Six rods carry a small platform at the bottom of a delta robot, and a turning tool spindle runs through its middle. Datum: the centre of the plane through the six balls, z up, x toward one pair of balls.

Interfaces:
- Three pairs of balls, 120° apart, 63 out and 50 to each side. Each ball stands 26 off its seat, on a stud with a 16 collar, a 10 pilot 7 long and an M8 thread.
- Two bearings, 42 outside, together 24 high, from z −14 up. They are clamped from above by a cap with three M4 screws on a 54 circle.
- A shaft seal, 33 × 4, just under the bearings.
- The spindle's 72 mm flange turns below, its top at z −21. A 6 mm zeroing pin comes up through it, 25 from the axis toward +y.

Each rod brings about 1,000 N at peak, and the tool 180 N. Low mass matters, as the platform moves with every pick. Food area, IP54; 200 a year.

At 200 a year a block of 6061 is milled from above and below, with no casting pattern to keep. The studs' holes are drilled in a jig.

The plate is 16 thick, as much as the studs' collars need, and has three noses 48 wide. Their sides are the seats, 24 from the middle, which puts the balls at 50. Opposite studs share one drilled line through the nose. Each hole opens with a reamed 10 mm seat, 8 deep, so the pilot places the stud and the thread lies behind it, out of the bending. The collar takes that: 1,000 N at 26 mm make 26 N m, and tightened with 20 N m, to 12 kN, it stays shut up to 33.

Two bearings are higher than the plate, so a 76 mm boss goes down to z −20, 1 mm above the turning flange. Bearing bore and seal seat are cut from above in one clamping and so share an axis. The bearings stand 2 mm proud, which lets the cap clamp them before it meets the platform. Nose edges are rounded 4.

The part in CadQuery (millimetres):

```python
"""Platform."""

import math
import cadquery as cq

THIRDS = (0, 120, 240)
PLATFORM_R = 63
PITCH = {3: 0.5, 4: 0.7, 5: 0.8, 6: 1, 8: 1.25, 10: 1.5, 12: 1.75}
TAP_DRILL = {3: 2.5, 4: 3.3, 5: 4.2, 6: 5, 8: 6.8, 10: 8.5, 12: 10.2}
LEAD_IN = 0.5
ZERO_D = 6
TOOL_ZERO_DEPTH = 5
ARM_W = 48
STUD_PILOT = 10
PILOT_DEPTH = 8
PILOT_LEAD = 0.4
STUD_THREAD = 8
PLATFORM_T, PLATFORM_NOSE, PLATFORM_EDGE, WEB_R, WEB_BLEND = 16, 8, 4, 40, 9
BOSS_D, BOSS_Z, BOSS_CHAMFER = 76, -20, 6
BEARING_D = 42
BEARING_Z = -14
WRIST_SEAL = {"d": 33, "seat": 4.5, "mouth": 28}  # one under the bearings and one in the cap
CAP_CIRCLE = 54
ISO_CIRCLE = 50


def tan(degrees):
    return math.tan(math.radians(degrees))


def polar(radius, degrees):
    return radius * math.cos(math.radians(degrees)), radius * math.sin(math.radians(degrees))


def circle_of(diameter, count, start=0):
    return [polar(diameter / 2, start + 360 * k / count) for k in range(count)]


def drill_depth(size, depth):
    return depth + 3 * PITCH[size]


def tapped(size, depth):
    """A tapped hole that ends in the drill's point, down from the origin."""
    drill_r, drilled = TAP_DRILL[size] / 2, drill_depth(size, depth)
    return (
        cq.Workplane("XZ")
        .polyline([
            (0, 0),
            (size / 2, 0),
            (size / 2, -depth),
            (drill_r, -depth),
            (drill_r, -drilled),
            (0, -drilled - drill_r / tan(70)),
        ])
        .close()
        .revolve(360, (0, 0, 0), (0, 1, 0))
    )


STUD_TAP_DEPTH = 23.5


def stud_holes():
    """Two of these meet in the middle of a nose."""
    face = ARM_W / 2
    pilot_r, thread_r, drill_r = STUD_PILOT / 2, STUD_THREAD / 2, TAP_DRILL[STUD_THREAD] / 2
    side = [
        (0, face),
        (pilot_r + PILOT_LEAD, face),
        (pilot_r, face - PILOT_LEAD),
        (pilot_r, face - PILOT_DEPTH),
        (thread_r, face - PILOT_DEPTH - (pilot_r - thread_r) / tan(70)),
        (thread_r, face - STUD_TAP_DEPTH),
        (drill_r, face - STUD_TAP_DEPTH),
    ]
    return (
        cq.Workplane("XY", origin=(PLATFORM_R, 0, 0))
        .polyline(side + [(r, -y) for r, y in reversed(side)])
        .close()
        .revolve(360, (0, 0, 0), (0, 1, 0))
    )


CAP_SCREWS, CAP_TAP_DEPTH = circle_of(CAP_CIRCLE, 3), 10
TOOL_ZERO, SEAL_Z = (0, ISO_CIRCLE / 2, BOSS_Z), BEARING_Z - WRIST_SEAL["seat"]

half = PLATFORM_T / 2

# web and its three arms
platform = cq.Workplane("XY").circle(WEB_R).extrude(half, both=True)
arm = cq.Workplane("XY").box(
    PLATFORM_R + PLATFORM_NOSE, ARM_W, PLATFORM_T, centered=(False, True, True)
)
for a in THIRDS:
    platform = platform.union(arm.rotate((0, 0, 0), (0, 0, 1), a))
platform = (
    platform.edges("|Z")
    .filter(lambda e: math.hypot(e.Center().x, e.Center().y) < WEB_R + 1)
    .fillet(WEB_BLEND)
)

# noses
platform = (
    platform.edges("%LINE")
    .filter(lambda e: abs(e.Length() - ARM_W) < 0.1)
    .fillet(PLATFORM_EDGE)
)

# boss
boss = (
    cq.Workplane("XY", origin=(0, 0, BOSS_Z))
    .circle(BOSS_D / 2)
    .extrude(-BOSS_Z)
    .faces("<Z")
    .edges()
    .chamfer(BOSS_CHAMFER)
)
platform = platform.union(boss)

# seal and bearing seats
mouth_r, seal_r, bearing_r = WRIST_SEAL["mouth"] / 2, WRIST_SEAL["d"] / 2, BEARING_D / 2
bore = (
    cq.Workplane("XZ")
    .polyline([
        (0, BOSS_Z),
        (mouth_r, BOSS_Z),
        (mouth_r, SEAL_Z),
        (seal_r, SEAL_Z),
        (seal_r, BEARING_Z - LEAD_IN),
        (seal_r + LEAD_IN, BEARING_Z),
        (bearing_r, BEARING_Z),
        (bearing_r, half - LEAD_IN),
        (bearing_r + LEAD_IN, half),
        (0, half),
    ])
    .close()
    .revolve(360, (0, 0, 0), (0, 1, 0))
)
platform = platform.cut(bore)

# tool zero
platform = platform.cut(
    cq.Workplane("XY", origin=TOOL_ZERO).circle(ZERO_D / 2).extrude(TOOL_ZERO_DEPTH)
)

# cap screws
cap_hole = tapped(4, CAP_TAP_DEPTH)
for x, y in CAP_SCREWS:
    platform = platform.cut(cap_hole.translate((x, y, half)))

# studs
studs = stud_holes()
for a in THIRDS:
    platform = platform.cut(studs.rotate((0, 0, 0), (0, 0, 1), a))

result = platform
```
